Ultrasonic sensors look out through oval windows in the round plastic skirt of a hospital robot. This part fills one window and holds its sensor. The datum is the skirt's outer face at the window's middle.

- Skirt: 3 mm thick, outer radius 247 mm at the datum, leaning out 3 degrees upward; from 13 mm below the datum it rounds inward at R37.
- Window: a level oval, 68 x 28 mm.
- Sensor: a case 52 x 22 mm, whose front lies 8 mm behind the datum. Two cans, 19 mm across and 26 mm apart, stand 7.8 mm forward from it. An M2 thread lies 7 mm below their middle line; its screw comes from outside.
- A 100 N kick may land on it.
- Must look tidy from outside; wiped with disinfectant.
- Four per robot, 400 a year.

The front must follow a wall that is round, leaning and curved at its foot, while the back must be flat for the sensor. Sintered PA12 gives both faces without a mould, and dyed black it hides scuffs.

The plug is 67.6 x 27.6 mm, 0.2 mm clear all round, and sits 0.5 mm behind the skirt's face so that its own edge does not catch. Behind the wall, a 74 x 34 mm flange is bonded on. Its 3 mm lap gives about 530 mm², so a 100 N kick loads the bond with 0.2 MPa.

The seat lies 9.5 mm deep. Outside the sensor's 54 mm recess the ends run to 11 mm, because the wall curves back there and the flange would otherwise thin out.

The cans pass through 19.3 mm bores. The M2 head sinks into a 4.4 mm counterbore, with 4 mm of nylon under it. Being 7 mm below the cans' line, it keeps 2.9 mm of wall to each bore.

The cans set the seat's depth. Their fronts are flat while the wall curves away, so on a seat 8 mm deep their outer edges would stand 1 mm proud of the skirt and 1.5 mm proud of the plug, where a cloth catches and a kick lands on the sensor and its one M2 screw. At 9.5 mm the cans end level with the plug's face or behind it. The sensor then lies 1.5 mm further in than the brief places it, which is asked of the robot's designer; its screw moves in with it and keeps its length.

The model, in build123d:

```python
"""Short sonar bezel.

The origin lies on the floor at the robot's axis, x points outward and z up; the brief's datum is at x = 246.95, z = 94.
"""

import math
from functools import cache
from build123d import *

SKIRT_Z, SKIRT_TOP = 46, 114
SKIRT_R, SKIRT_ROUND, SKIRT_DRAFT, SKIRT_WALL = 248, 37, 3, 3
GLUE_LINE = 0.15
SONAR_Z, SONAR_PITCH, SONAR_D, SONAR_DEPTH, SONAR_SCREW_DROP = 94, 26, 19, 9.5, 7  # so deep, the cans' flat fronts don't stand out of the curved plug
SONAR_H = 28
SONAR_SHORT = 68
CLEAR = {2: 2.4, 3: 3.4, 4: 4.5, 5: 5.5, 6: 6.6, 8: 9, 10: 10.5}
LOW = (Align.CENTER, Align.CENTER, Align.MIN)


def sin(degrees):
    return math.sin(math.radians(degrees))


def cos(degrees):
    return math.cos(math.radians(degrees))


def tan(degrees):
    return math.tan(math.radians(degrees))


def polar(radius, angle):
    return radius * cos(angle), radius * sin(angle)


def facing(angle, radius, z):
    """A plane that looks outward from the robot's axis, with its y upward."""
    return Plane((*polar(radius, angle), z), x_dir=(-sin(angle), cos(angle), 0), z_dir=(cos(angle), sin(angle), 0))


SONAR_R = SKIRT_R - (SKIRT_TOP - SONAR_Z) * tan(SKIRT_DRAFT)


def oval(length, height):
    with BuildSketch() as outline:
        SlotOverall(length, height)
    return outline.sketch


def prism(plane, sketch, length):
    with BuildPart() as solid:
        with BuildSketch(plane):
            add(sketch)
        extrude(amount=length)
    return solid.part


@cache
def skirt_form(inset):
    """The skirt's bowl as a full body, so far inside its outer face."""
    bend = SKIRT_ROUND - inset
    rim = SKIRT_R - inset / cos(SKIRT_DRAFT)
    with BuildPart() as bowl:
        with BuildSketch(Plane.XZ) as half:
            foot = rim - (SKIRT_TOP - SKIRT_Z - inset) * tan(SKIRT_DRAFT)
            Polygon((0, SKIRT_Z + inset), (foot, SKIRT_Z + inset), (rim, SKIRT_TOP - GLUE_LINE), (0, SKIRT_TOP - GLUE_LINE), align=None)
            fillet(half.vertices().group_by(Axis.Y)[0].sort_by(Axis.X)[-1], bend)
        revolve(axis=Axis.Z)
    return bowl.part.rotate(Axis.Z, 180)


def sonar_bezel(face, length, height, depth, outer, inner, screw):
    """An oval that fills its window, with a flange behind the wall and a flat seat for the sonar."""
    seat = face.offset(-SONAR_DEPTH)
    with BuildPart() as bezel:
        add(prism(face.offset(-15), oval(length - 0.4, height - 0.4), 20).intersect(outer))
        add(prism(face.offset(-15), oval(length + 6, height + 6), 20).intersect(inner))
        with BuildSketch(seat):
            Rectangle(54, 2 * height)
        extrude(amount=-10, mode=Mode.SUBTRACT)
        with BuildSketch(face.offset(-depth)):
            Rectangle(2 * length, 2 * height)
        extrude(amount=-10, mode=Mode.SUBTRACT)
        with Locations(seat):
            with GridLocations(SONAR_PITCH, 0, 2, 1):
                Cylinder(SONAR_D / 2 + 0.15, 30, mode=Mode.SUBTRACT)
            if screw:
                with Locations((0, -SONAR_SCREW_DROP, 4)):
                    Cylinder(CLEAR[2] / 2, 12, mode=Mode.SUBTRACT)
                    Cylinder(2.2, 10, align=LOW, mode=Mode.SUBTRACT)
    return bezel.part


length = SONAR_SHORT

result = sonar_bezel(facing(0, SONAR_R, SONAR_Z), length, SONAR_H, SONAR_DEPTH + 1.5, skirt_form(0.5), skirt_form(SKIRT_WALL + 0.05), True)  # the ends run to 11
```
